Each suction foot of a climbing robot hangs on a chain between two plates 40.4 mm apart; this part is the chain member that carries it. From its middle, with x along the chain, y outwards and z up, two 9.5 mm pins stand at x = ±34. Neighbouring links, with 18 mm bosses 25.6 mm high, turn on them by up to 60°. Two 40 x 15 mm rollers with 8 mm long M6 studs along y carry the weight at x = ±44, their tyres from y = 18.5 to 33.5. The leg's cylinder has its back at y = 36.5 and its top at z = -11. Above that, its neck has a 16 mm slot with its floor at y = 40.5, and two M6 screws come through at z = -2 and 12. The leg pushes up with 480 N at y = 59.5. It is wet; 600 a year.

The part is a clevis, a wall and a boss in one, with fits on three sides, so it is milled from 6061 in three set-ups. It is 38 mm high, which leaves 1 mm to the upper plate, which rests on the 40 mm rollers, and 1.4 mm to the lower one. Lugs 6 mm thick leave 26 mm for the links, 0.4 mm of play. The pin holes are 0.02 mm under size for a press fit.

The wall is 8 mm thick, to take the roller studs' full thread, and has two 16 mm holes to save weight. Between the tyres there are 48 mm, and the boss passes with 15.88 mm, a close fit in the neck's slot. Its end is stepped at z = -11: the upper part enters the slot and stands on the cylinder, while the lower part stops 1 mm short of the cylinder's back. At its root, 480 N × 42 mm on a section of 15.9 x 38 mm gives 5 MPa.

The model, in FreeCAD:

```python
"""Foot holder."""

import math
import FreeCAD as App
import Part
from FreeCAD import Vector

LINK = 68  # chain pitch
CHAIN_Z = 150
PIN_D = 9.5
PIN_PRESS = 0.02
HOLDER_H, HOLDER_R, HOLDER_TAP = 38, 6.5, 15
LUG_T, LUG_R = 6, 8
WEB_FROM, WEB_TO, WEB_END = 9.5, 17.5, 51
WEB_HOLE_X, WEB_HOLE_D = 25, 16  # to save weight
BOSS_W, BOSS_TO = 16, 40.5  # carries the cylinder, between the two load rollers
LOAD_ROLLER_X = 44
LIFT_BACK = 36.5
LIFT_TOP = 139
NECK_PLAY = 0.12
LIFT_SCREW_Z = (148, 162)
LEAD = 0.5
PITCH = {2: 0.4, 3: 0.5, 4: 0.7, 5: 0.8, 6: 1, 7: 1, 8: 1.25, 12: 1.75}  # metric coarse threads
Y = Vector(0, 1, 0)
Z = Vector(0, 0, 1)


def polar(r, angle, about=(0, 0)):
    return about[0] + r * math.cos(math.radians(angle)), about[1] + r * math.sin(math.radians(angle))


def bearing_of(point, centre):
    return math.degrees(math.atan2(point[1] - centre[1], point[0] - centre[0]))


def block(x, y, z):
    """A box over three spans; a single size is centred."""
    spans = [s if isinstance(s, tuple) else (-s / 2, s / 2) for s in (x, y, z)]
    return Part.makeBox(*(b - a for a, b in spans), Vector(*(a for a, b in spans)))


def holes(points, d, depth, way=Z):
    return [Part.makeCylinder(d / 2, depth, Vector(*p), way) for p in points]


def tapped(points, d, depth, way=Z):
    """Blind threads, the core drilled three pitches deeper."""
    return holes(points, d, depth, way) + holes(points, d - PITCH[d], depth + 3 * PITCH[d], way)


def lead_in(points, d, way=Z, size=LEAD):
    """Chamfers the mouths of holes."""
    return [Part.makeCone(d / 2 + size, d / 2, size, Vector(*p), way) for p in points]


def bored(points, d, low, high):
    """Fitting holes along z, with a lead-in at each end."""
    return (
        holes(at_z(points, low), d, high - low)
        + lead_in(at_z(points, low), d)
        + lead_in(at_z(points, high), d, -Z)
    )


def at_z(points, z):
    return [(x, y, z) for x, y in points]


def path(*points):
    """A line through two points or an arc through three."""
    ends = [Vector(x, y, -HOLDER_H / 2) for x, y in points]
    return (Part.LineSegment(*ends) if len(ends) == 2 else Part.Arc(*ends)).toShape()


def holder_outline():
    """The right half of the outline."""
    pin, end, lug, half = (LINK / 2, 0), (WEB_END, WEB_FROM), LINK / 2 - LUG_R, (BOSS_W - NECK_PLAY) / 2
    tangent = polar(LUG_R, bearing_of(end, pin) - math.degrees(math.acos(LUG_R / math.dist(end, pin))), pin)
    boss_corner = (half - 1, BOSS_TO - 1)
    web_corner = (WEB_END - 1, WEB_TO - 1)
    lug_corner = (lug - HOLDER_R, WEB_FROM - HOLDER_R)
    return Part.Face(Part.Wire([
        path((0, BOSS_TO), (half - 1, BOSS_TO)),
        path((half - 1, BOSS_TO), polar(1, 45, boss_corner), (half, BOSS_TO - 1)),
        path((half, BOSS_TO - 1), (half, WEB_TO)),
        path((half, WEB_TO), (WEB_END - 1, WEB_TO)),
        path((WEB_END - 1, WEB_TO), polar(1, 45, web_corner), (WEB_END, WEB_TO - 1)),
        path((WEB_END, WEB_TO - 1), end),
        path(end, tangent),
        path(tangent, polar(LUG_R, -90, pin), (lug, 0)),
        path((lug, 0), (lug, WEB_FROM - HOLDER_R)),
        path((lug, WEB_FROM - HOLDER_R), polar(HOLDER_R, 45, lug_corner), (lug - HOLDER_R, WEB_FROM)),
        path((lug - HOLDER_R, WEB_FROM), (0, WEB_FROM)),
        path((0, WEB_FROM), (0, BOSS_TO)),
    ]))


HOLDER_PINS = [(-LINK / 2, 0), (LINK / 2, 0)]
HOLDER_STUDS = [(s * LOAD_ROLLER_X, WEB_TO, 0) for s in (-1, 1)]
HOLDER_HOLES = [(s * WEB_HOLE_X, WEB_TO, 0) for s in (-1, 1)]
HOLDER_SCREWS = [(0, BOSS_TO, z - CHAIN_Z) for z in LIFT_SCREW_Z]
STEP_FROM, STEP_Z = LIFT_BACK - 1, LIFT_TOP - CHAIN_Z  # the boss is stepped to stand on the cylinder

right = holder_outline().extrude(Vector(0, 0, HOLDER_H))
part = right.fuse(right.mirror(Vector(0, 0, 0), Vector(1, 0, 0))).removeSplitter()
cuts = [
    block(2 * LINK, (-LINK, WEB_FROM), HOLDER_H - 2 * LUG_T),
    block(BOSS_W, (STEP_FROM, BOSS_TO), (-HOLDER_H, STEP_Z)),
]
cuts += bored(HOLDER_PINS, PIN_D - PIN_PRESS, -HOLDER_H / 2, HOLDER_H / 2)
cuts += holes(HOLDER_STUDS, 6, WEB_TO - WEB_FROM, -Y)  # M6
cuts += holes(HOLDER_HOLES, WEB_HOLE_D, WEB_TO - WEB_FROM, -Y)
cuts += tapped(HOLDER_SCREWS, 6, HOLDER_TAP, -Y)
for tool in cuts:
    part = part.cut(tool)

result = part.removeSplitter()
Part.show(result)
```
